An inked foam die, 50 x 30 x 7 mm with 3 mm corners, has to be carried under the moving holder of a stamping machine, its printing face 15 mm below the holder's underside. The holder has a 12 mm bore, 14 mm deep, where a thumb screw clamps from the front 7 mm up, and a 3 mm dowel that stands 3 mm out of its underside, 9.5 mm right of the bore's axis and 9 mm in front of it, to keep the print upright. It presses with 33 N; a neighbouring seal can come to 33.5 mm from the axis. Offices change it by hand, and 400 a year are needed.

Pressure is only 33 N over 1,500 mm², about 0.02 MPa, so plastic will do. ABS machines cleanly and takes the die's adhesive. At 400 a year I mill it and pay for no mould.

The body is 53 x 33 mm, a rim of 1.5 mm round the die, which keeps it 7 mm clear of the neighbour. The pocket is 5 mm deep, so the foam stands 2 mm proud and the rim never meets the paper. Above the pocket 8 mm of solid plastic spreads the push evenly.

The stem is 11.9 mm in diameter and 12 mm long: it slides into the bore by hand, passes the thumb screw, and stops short of the bore's top, so the flat body seats against the holder. A 0.8 mm chamfer helps it in. The clocking hole is 3.1 mm wide and 4 mm deep. It takes the dowel with 1 mm to spare and stays clear of the pocket.

The model, in build123d:

```python
"""Oblong seal."""

from build123d import *

DRILL_POINT = 0.6  # the depth of a 118 degree point, by radius
LOCATING_HOLE = 3.1
STEM_D, STEM_L, STEM_PLAY, STEM_LEAD = 12, 12, 0.1, 0.8
SEAL_H, SEAL_RIM, DIE_T, DIE_PROUD, DIE_R, ROUND_SEAL, OBLONG_SEAL = 15, 1.5, 7, 2, 3, 40, (50, 30)  # flash foam is sold 7 thick
CLOCK_AT = (9.5, -9)
CLOCK_DEPTH = 4
STANDING = (Align.CENTER, Align.CENTER, Align.MIN)


def outline(*corners):
    """A polygon through (u, v) or (u, v, radius)."""
    points = [c[:2] for c in corners]
    turning = sum(a[0] * b[1] - a[1] * b[0] for a, b in zip(points, points[1:] + points[:1]))
    with BuildSketch() as face:
        Polygon(*(points if turning > 0 else points[::-1]), align=None)
        for u, v, radius in (c for c in corners if len(c) > 2):
            fillet(face.vertices().sort_by_distance((u, v, 0))[0], radius)
    return face.sketch


def turned(*profile):
    """The solid of a profile (radius, z) about the z axis."""
    with BuildPart() as solid:
        with BuildSketch(Plane.XZ):
            add(outline(*profile))
        revolve(axis=Axis.Z)
    return solid.part


def drilled(d, depth):
    """A blind hole down from z = 0, with the drill's point."""
    return turned((0, 0), (d / 2, 0), (d / 2, -depth), (0, -depth - d / 2 * DRILL_POINT))


def seal_face(size, rim=0):
    with BuildSketch() as face:
        if size == ROUND_SEAL:
            Circle(size / 2 + rim)
        else:
            RectangleRounded(size[0] + 2 * rim, size[1] + 2 * rim, DIE_R + rim)
    return face.sketch


size = OBLONG_SEAL

with BuildPart() as seal:
    extrude(seal_face(size, SEAL_RIM), DIE_PROUD - SEAL_H)
    Cylinder((STEM_D - STEM_PLAY) / 2, STEM_L, align=STANDING)
    chamfer(seal.edges().sort_by(Axis.Z)[-1], STEM_LEAD)
    with BuildSketch(Plane.XY.offset(-SEAL_H)):
        add(seal_face(size))
    extrude(amount=DIE_T, mode=Mode.SUBTRACT)
    with Locations(CLOCK_AT):
        add(drilled(LOCATING_HOLE, CLOCK_DEPTH), mode=Mode.SUBTRACT)

result = seal.part
```
